The shoulder of a robot arm is driven by a frameless motor, supplied as loose stator and rotor. This housing makes it a unit that bolts in and out. Positions count from the mounting face, positive toward the reducer.

- Robot side: bore Ø64, to be sealed against grease; four M8 on Ø192, at 60°, 120°, 240° and 300°, tapped right through the wall into the same grease.
- Stator: Ø156, stack at -54 to -14, bonded in from behind. Winding heads stand 6 mm beyond each end, up to Ø146, and need 2.5 mm of air.
- Front bearing 47 mm outside, 12 wide, at -10 to +2; lip seal Ø40 x 6 ahead of it.
- Rear shield joins at -59 with four M4 on Ø166, centred in the stator's bore.
- Room: Ø210 for the first 3 mm behind the mounting face, then Ø244; a cover with a Ø177 hole surrounds the motor from -39 to -43.
- Torque reaction 29 N m peak; full load for hours, so heat must get out.

Heat and concentricity decide this part. Aluminium 6061 leads the winding's heat to the flange and the outer skin. Turning from bar suits 300 a year and gives round, true seats.

Stator bore and bearing seat both open to the rear, so they can be cut in one chucking, which keeps the air gap even. The stack rests on a 2.5 mm ledge at -14, and a groove in the flange gives the front winding head its air. That leaves a web of 5.5 mm there.

The barrel is Ø176, which passes the cover's hole and leaves 10 mm of wall for the shield's M4 threads. The flange is Ø206 and 10 mm thick. Its screws have little to do: 29 N m over four at 96 mm is 76 N each.

The Ø64 pilot is 9 mm long and carries an O-ring groove, so one short spigot both centres the motor and holds back the grease in the bore. The four M8 holes open into the grease outside that O-ring, so their screws are set in thread locker, which seals the threads.

The model, in CadQuery:

```python
"""Shoulder motor housing."""

import math
import cadquery as cq

LEAD, LEAD_1 = 0.5, 1.0  # chamfers
FIT = 0.012  # a side, off a pilot that centres a shaft: turned to g5, in a bore finished to H6
TIGHT = 0.006  # a side, on a bearing seat
MOTOR_WALL = 10
MOTOR_PILOT = 9
MOTOR_ANGLES = (60, 120, 240, 300)
WINDING_GAP = 2.5
O_GROOVE = (3.5, 6.5, 1.6)  # from, to and depth, on a motor's pilot, for a cord of 2

stator_r, stator, head = 78, (-14, -54), 6
barrel_r, flange_r, end = 88, 103, -59
screw_r, screw_clearance = 96, 9
bearing_r, width = 47 / 2, 12  # 6005
tap, pitch, tap_depth = 4, 0.7, 10

outer = bearing_r - TIGHT
boss_r = bearing_r + 6
pilot = 32 - FIT
seal_r = 40 / 2
z0, z1, depth = O_GROOVE

# Radius and front end of the room round the winding's heads
room_r = stator_r - WINDING_GAP
front = stator[0] + head + WINDING_GAP

# Half section of (radius, z) corners
profile = [
    (seal_r, MOTOR_PILOT - LEAD),
    (seal_r + LEAD, MOTOR_PILOT),
    (pilot - LEAD_1, MOTOR_PILOT),
    (pilot, MOTOR_PILOT - LEAD_1),
    (pilot, z1),
    (pilot - depth, z1),
    (pilot - depth, z0),
    (pilot, z0),
    (pilot, 0),
    (flange_r - LEAD, 0),
    (flange_r, -LEAD),
    (flange_r, -MOTOR_WALL + LEAD),
    (flange_r - LEAD, -MOTOR_WALL),
    (barrel_r, -MOTOR_WALL),
    (barrel_r, end + LEAD),
    (barrel_r - LEAD, end),
    (stator_r + LEAD, end),
    (stator_r, end + LEAD),
    (stator_r, stator[0]),
    (room_r, stator[0]),
    (room_r, front),
    (boss_r, front),
    (boss_r, -MOTOR_WALL),
    (outer + LEAD, -MOTOR_WALL),
    (outer, -MOTOR_WALL + LEAD),
    (outer, width - MOTOR_WALL),
    (seal_r, width - MOTOR_WALL),
]
housing = cq.Workplane("XZ").polyline(profile).close().revolve(360, (0, 0, 0), (0, 1, 0))

# Motor screws, through the flange
motor_screws = [
    (screw_r * math.cos(math.radians(a)), screw_r * math.sin(math.radians(a)))
    for a in MOTOR_ANGLES
]
housing = housing.cut(
    cq.Workplane("XY").pushPoints(motor_screws).circle(screw_clearance / 2).extrude(-MOTOR_WALL)
)

# Tapped holes for the shield, in the barrel's end; the drill's cone stays
core_r = (tap - pitch) / 2
core_end = end + tap_depth + 2.5 * pitch
tapped = (
    cq.Workplane("XZ")
    .polyline([
        (0, end),
        (tap / 2, end),
        (tap / 2, end + tap_depth),
        (core_r, end + tap_depth),
        (core_r, core_end),
        (0, core_end + core_r * math.tan(math.radians(20))),
    ])
    .close()
    .revolve(360, (0, 0, 0), (0, 1, 0))
    .val()
)
shield_screws = (
    cq.Workplane("XY")
    .polarArray(barrel_r - 5, 45, 360, 4)
    .eachpoint(lambda loc: tapped.moved(loc))
)
housing = housing.cut(shield_screws)

result = housing
```
